Two of these hold a lamp's filament and feed it 2.73 A.

- Datum: the inner face of a closed metal pocket, on the pocket's axis. The pocket has a 5.2 mm bore and widens about 2.7 mm down. The part is fixed here, with no flux residue allowed in the lamp.
- From 11 to 17 mm below the datum the axis passes through a 6 mm hole in glass. Keep at least 1 mm clear of it.
- The filament coil's axis is 40.7 mm below the datum. A straight leg of 0.14 mm wire rises 3.5 mm from it, parallel to the pocket's axis and 8.25 mm to one side.
- That leg stands 0.65 mm off the plane of the offset, to the same side on both leads. One part must serve both.
- A jig must be able to shift the part a little along the axis, to put the coil at the focus.
- Surroundings: hot argon. Assembly is from below, through the glass hole.
- Quantity: 400,000 a year.

The wire has to reach a leg 8.25 mm to one side, yet enter through a 6 mm hole. So its first 20.8 mm is a straight shank, which passes the glass with 2.25 mm clear all round. Only below the hole does it crank over, with two 45° bends in one plane.

I use 1.5 mm low-carbon steel, C10C, cut and bent on a wire former. Its resistance when cold is about 3 milliohms, and even hot it loses less than 0.1 V. The bends have a 3 mm radius, twice the wire's diameter.

The last 3 mm is flattened to 0.6 × 2.9 mm, which gives the thin filament leg a flat face for resistance welding. The flat reaches 1.47 mm either side of the plane, so it takes the leg at 0.65 mm. It overlaps the leg by 2.2 mm.

The top stops 0.4 mm short of the pocket's end, for the jig's adjustment. Nickel plating lets the part be brazed without flux, as long as forming gas fills the pocket and reduces the oxide.

The part in CadQuery (millimetres):

```python
"""Lead wire. The origin is its top end, 0.4 mm below the brief's datum, with Z up; the _Z constants count from the front of the lamp's lens."""

from math import cos, radians, sin, tan
import cadquery as cq

VERTEX_Z, FOCAL = 45, 26  # the mirror's parabola
FOCUS_Z = VERTEX_Z - FOCAL
POLE_X = 11.25
BOSS_Z = 48.7
FERRULE_H = 12.7
FERRULE_T = 0.2
FERRULE_Z = BOSS_Z - 1.5  # the metal pocket's open edge is sunk 1.5 mm in the glass
WIRE_D = 0.14
COIL_D = 1.3
COIL_L = 6
LEAD_D, LEAD_BEND_R, LEAD_ANGLE = 1.5, 3, 45
LEAD_SHANK, LEAD_FLAT = 22, 3
FLAT_T, FLAT_W = 0.4 * LEAD_D, 1.96 * LEAD_D
LEAD_FLOAT = 0.4  # its end floats in the braze, so that a jig can set the focus
LEAD_Z = FERRULE_Z + FERRULE_H - FERRULE_T - LEAD_FLOAT
LEAD_H = LEAD_Z - FOCUS_Z - COIL_D
LEAD_OFFSET = POLE_X - (COIL_L + WIRE_D + FLAT_T) / 2

flat_z = LEAD_FLAT - LEAD_H
crank_z = -LEAD_SHANK - LEAD_OFFSET / tan(radians(LEAD_ANGLE))
bend = LEAD_BEND_R * tan(radians(LEAD_ANGLE / 2))  # from a corner to its tangent points
bend_x, bend_z = bend * sin(radians(LEAD_ANGLE)), bend * cos(radians(LEAD_ANGLE))

path = (
    cq.Workplane("XZ")
    .moveTo(0, 0)
    .lineTo(0, -LEAD_SHANK + bend)
    .tangentArcPoint((-bend_x, -LEAD_SHANK - bend_z), relative=False)
    .lineTo(-LEAD_OFFSET + bend_x, crank_z + bend_z)
    .tangentArcPoint((-LEAD_OFFSET, crank_z - bend), relative=False)
    .lineTo(-LEAD_OFFSET, flat_z + 1.2 * LEAD_D)
)
wire = cq.Workplane("XY").circle(LEAD_D / 2).sweep(path)

transition = (
    cq.Workplane("XY", origin=(-LEAD_OFFSET, 0, flat_z + 1.2 * LEAD_D))
    .circle(LEAD_D / 2)
    .workplane(offset=-1.2 * LEAD_D)
    .rect(FLAT_T, FLAT_W)
    .loft()
)

flat = (
    cq.Workplane("XY", origin=(-LEAD_OFFSET, 0, -LEAD_H))
    .rect(FLAT_T, FLAT_W)
    .extrude(LEAD_FLAT)
)

result = wire.union(transition).union(flat)
```
